- Datum: the top face of a lift carriage's top tube, which is 60 mm wide.
- Task: hold a rubber end buffer high enough to meet the column's head plate exactly at the end of travel. There the head plate is 320 mm above the datum.
- The buffer is 58 mm high and 50 mm wide at its foot. It screws into a steel cap, 52 x 52 x 10 mm, with an M10 stud 28 mm long.
- The buffer's axis stands 20 mm in front of the carriage's back plate, which rises 50 mm above the datum.
- Load: 35 J a post in an overrun; allow 4 kN of thrust along the axis.
- Two per lift, 24 a year. Painted, indoors.

Of the 320 mm, buffer and cap take 68, so the post is 252 mm long. It is a plain length of square tube, sawn at both ends and welded between top tube and cap.

I choose 40 x 40 x 4 in S355. With its axis 20 mm from the back plate, a 40 mm tube just fits in front of it. It is also narrower than the top tube, so the weld has room, and it leaves 6 mm of the cap all round.

The thrust is small for it: 4,000 N on more than 500 mm² is under 8 MPa, and a post this short won't buckle. A hollow section suits the buffer too, since its stud passes 18 mm through the cap into the post. A 6 mm hole at mid-height vents the tube during welding.

The part in build123d (millimetres):

```python
"""Upper post."""

from build123d import *

VENT = 6
TUBE_EDGE = 0.2  # the round on a deburred end
POST = 40
POST_T = 4
UPPER_POST_L = 252
UP = (Align.CENTER, Align.CENTER, Align.MIN)
CUT = Mode.SUBTRACT


def barrel(d, start, end, mode=Mode.ADD, on=Plane.XY, at=((0, 0),)):
    """Cylinders in the open part, square to a plane."""
    with Locations(*[on.location * Pos(u, v, start) for u, v in at]):
        Cylinder(d / 2, end - start, align=UP, mode=mode)


w = POST
h = POST
wall = POST_T
length = UPPER_POST_L
start = 0
end = 0

with BuildPart() as p:
    with BuildSketch(Plane.XY.offset(-h)):
        RectangleRounded(w, h, 2 * wall)
        RectangleRounded(w - 2 * wall, h - 2 * wall, wall, mode=CUT)
    extrude(amount=length + 2 * h)
    split(bisect_by=Plane.XY.rotated((start, 0, 0)), keep=Keep.TOP)
    split(bisect_by=Plane(Location((0, 0, length), (end, 0, 0))), keep=Keep.BOTTOM)
    fillet([edge for face in p.faces() if face.inner_wires() for edge in face.outer_wire().edges()], TUBE_EDGE)
    barrel(VENT, -w / 2, 0, CUT, Plane.YZ, [(0, length / 2)])

result = p.part
```
